A robotic little finger should stay straight at its middle joint until it meets an object, then curl by up to 90°. Design the spring that straightens it. It should give at least 2 N mm with the joint straight, and no more than 16 N mm when fully curled, so that it takes little from the grip.

Put the origin on the joint's axis, with x toward the palm and z toward the fingertip. The joint's pin is 2 mm thick. Another 2 mm pin, fixed in the inner segment, crosses the same space at x 2.74, z -1.65, with its axis 3.2 mm from the joint's. The free width along the pin is 4.39 mm, from y -3.3 to 1.09, where y 0 is the finger's middle plane. On the inner segment, the spring can bear on a 2 mm pin at x -3.3, z -7. On the outer segment there is a round boss of 1.7 mm radius at x -2.6, z 8.2. Ten a year are needed, running in grease.

A torsion spring round the joint's pin fits the space. The two pins leave a ring between 1 and 2.2 mm radius. Wire of 0.5 mm on a 1.85 mm mean radius fills it from 1.6 to 2.1 mm. Curling the finger winds the coil tighter, so it can't jam between the pins. It does touch them: both legs push the coil toward the palm until it rests on the two pins. Fully curled, it bears on the outer one with a little over 2 N, which hard wire in grease can stand.

Seven turns at 0.52 mm pitch take 4.15 mm of the 4.39 available, and give about 0.126 N mm a degree. Fitted with 22° of preload, a centred coil would hold the straight joint with 2.8 N mm. Its shift onto the pins takes up about 6° of that and leaves about 2 N mm, just what is asked, with nothing in hand for friction or tolerance. At 90° it has been wound 112° and gives 14 N mm. The wire then sees about 1,280 MPa, which hard-drawn spring wire of this size can take. Before it is made, the preload must go up to 28°. That gives about 2.8 N mm straight, and at most 15 N mm and 1,350 MPa curled, which the wire can take too. The fitted shape stays the same.

The legs are straight, 8 and 8.5 mm long, and as drawn pass their pin and boss by a little under 1 mm. With the coil shifted, about 0.3 mm is left at worst, so they stay on as the joint moves. Plain legs also make the spring easy to coil on a mandrel. The shape is drawn as fitted, with the finger almost straight.

The part in CadQuery (millimetres):

```python
"""Little return spring."""

import math
from math import asin, atan2, degrees, dist, radians
import cadquery as cq


def sin(a):
    return math.sin(radians(a))


def cos(a):
    return math.cos(radians(a))


PIN = 2
PLATE_T = 1.5
LEG_PIN = (-3.3, -7)  # from the middle joint: the return spring bears on it
SECOND_HALF = 4.8
SECOND_SCREW = (-2.6, 8.2)
SECOND_BOSS = 1.7
RETURN_WIRE, RETURN_COIL_R, RETURN_TURNS, COIL_GAP = 0.5, 1.85, 7, 0.02  # 0.126 N mm a degree, 1280 MPa when curled
LEGS = (8, 8.5)
BENT = 1  # the little finger's middle joint, in degrees


def way(p, q):
    return degrees(atan2(q[1] - p[1], q[0] - p[0]))


def tangent(a, b):
    """Heading of the line from circle a to circle b (u, v, radius), with a positive radius on its left."""
    return way(a, b) + degrees(asin(round((a[2] - b[2]) / dist(a[:2], b[:2]), 12)))


# From the pin in the first segment round the middle joint to the boss in the second.
start = -tangent((*LEG_PIN, (PIN + RETURN_WIRE) / 2), (0, 0, -RETURN_COIL_R))
end = -tangent((0, 0, -RETURN_COIL_R), (*SECOND_SCREW, SECOND_BOSS + RETURN_WIRE / 2)) + BENT
turn = 360 * RETURN_TURNS + (end - start + 180) % 360 - 180
y = PLATE_T - SECOND_HALF + RETURN_WIRE / 2 + COIL_GAP
pitch = RETURN_WIRE + COIL_GAP
height = pitch * turn / 360

# The coil stands on z with its first leg along y, and is then laid on the joint's axis.
first_tip = cq.Vector(RETURN_COIL_R, -LEGS[0], 0)
first_root = cq.Vector(RETURN_COIL_R, 0, 0)
second_root = cq.Vector(RETURN_COIL_R * cos(turn), RETURN_COIL_R * sin(turn), height)
second_tip = second_root + cq.Vector(-sin(turn), cos(turn), 0) * LEGS[1]

path = cq.Wire.combine(
    [
        cq.Edge.makeLine(first_tip, first_root),
        cq.Wire.makeHelix(pitch, height, RETURN_COIL_R),
        cq.Edge.makeLine(second_root, second_tip),
    ],
    1e-6,
)[0]

spring = (
    cq.Workplane("ZX", origin=first_tip.toTuple())
    .circle(RETURN_WIRE / 2)
    .sweep(path, isFrenet=True, transition="transformed")
)

axes = cq.Plane(origin=(0, y, 0), xDir=(sin(start), 0, cos(start)), normal=(0, 1, 0))
result = cq.Workplane(obj=spring.val().moved(axes.location))
```
